A round sheet-steel guard, 130 mm high with an outer radius of 425 mm, hides the slewing gears of a coil tong, and has a window 42° wide and 90 mm high, centred at mid height, through which fitters grease the teeth and reach three of the gearmotor's four bolts; the fourth stands outside the guard. This part closes the window from outside against dust and fingers, and comes off with a hand tool; the plate below the guard reaches well past it here, and a flat lid lies on the guard's upper edge. It carries no load beyond a knock by hand, works indoors in scale dust, and 20 are needed a year.

It only has to cover a hole in a curved wall, so it is 2 mm DC01, laser cut flat with its holes, then rolled to lie on the guard's 425 mm radius. Its outer face then stands at 427 mm.

At 52° by 112 mm it overlaps the window by 5°, or 37 mm, at each end and by 11 mm above and below. It stays 9 mm short of the guard's upper and lower edges, so it can be lifted off without touching the lid.

Four 6.6 mm holes take M6 screws, 23.5° either side of the middle and 35 mm above and below it. That puts them halfway across the end overlaps, where the guard has metal for its nuts. The cut edges are broken 0.3 mm, since a fitter holds the piece by them.

The part in FreeCAD (millimetres):

```python
"""Guard hatch. Opens the mesh for greasing, and three of the gearmotor's four bolts to a spanner."""

import math
import FreeCAD as App
import Part
from FreeCAD import Vector

SIDES = (1, -1)
CLEAR = {6: 6.6, 8: 9, 10: 11, 12: 13.5, 16: 17.5, 20: 22, 24: 25}  # clearance holes
EDGE_BREAK = 0.3
GUARD_R = 425
GUARD_H = 130
GUARD_T = 2
HATCH_AT = 90
HATCH = (52, 112)
HATCH_SCREW = (23.5, 35)


def polar(r, angle, z=0):
    return Vector(r * math.cos(math.radians(angle)), r * math.sin(math.radians(angle)), z)


def break_sheet_edges(part, t):
    """Of a folded or rolled sheet: along its cut faces, which are one thickness wide."""
    cut = [face for face in part.Faces if isinstance(face.Surface, Part.Plane) and 2 * face.Area < t * sum(edge.Length for edge in face.Edges)]
    return part.makeChamfer(EDGE_BREAK, [edge for face in cut for edge in face.Edges if abs(edge.Length - t) > 0.01])


def hoop_sector(r, t, angle, height):
    """Of a hoop with that inner radius, centred on the hatch."""
    base = Vector(0, 0, (GUARD_H - height) / 2)
    axis = Vector(0, 0, 1)
    sector = Part.makeCylinder(r + t, height, base, axis, angle)
    sector.rotate(Vector(0, 0, 0), axis, HATCH_AT - angle / 2)
    return sector.cut(Part.makeCylinder(r, height, base, axis))


def hatch_screws(r, d, depth):
    """Radial drills, from that radius outwards."""
    return [Part.makeCylinder(d / 2, depth, polar(r, a, GUARD_H / 2 + k * HATCH_SCREW[1]), polar(1, a)) for a in (HATCH_AT - HATCH_SCREW[0], HATCH_AT + HATCH_SCREW[0]) for k in SIDES]


part = hoop_sector(GUARD_R, GUARD_T, *HATCH)
part = part.cut(hatch_screws(GUARD_R - GUARD_T, CLEAR[6], 3 * GUARD_T))
part = break_sheet_edges(part, GUARD_T)

result = part
Part.show(result)
```
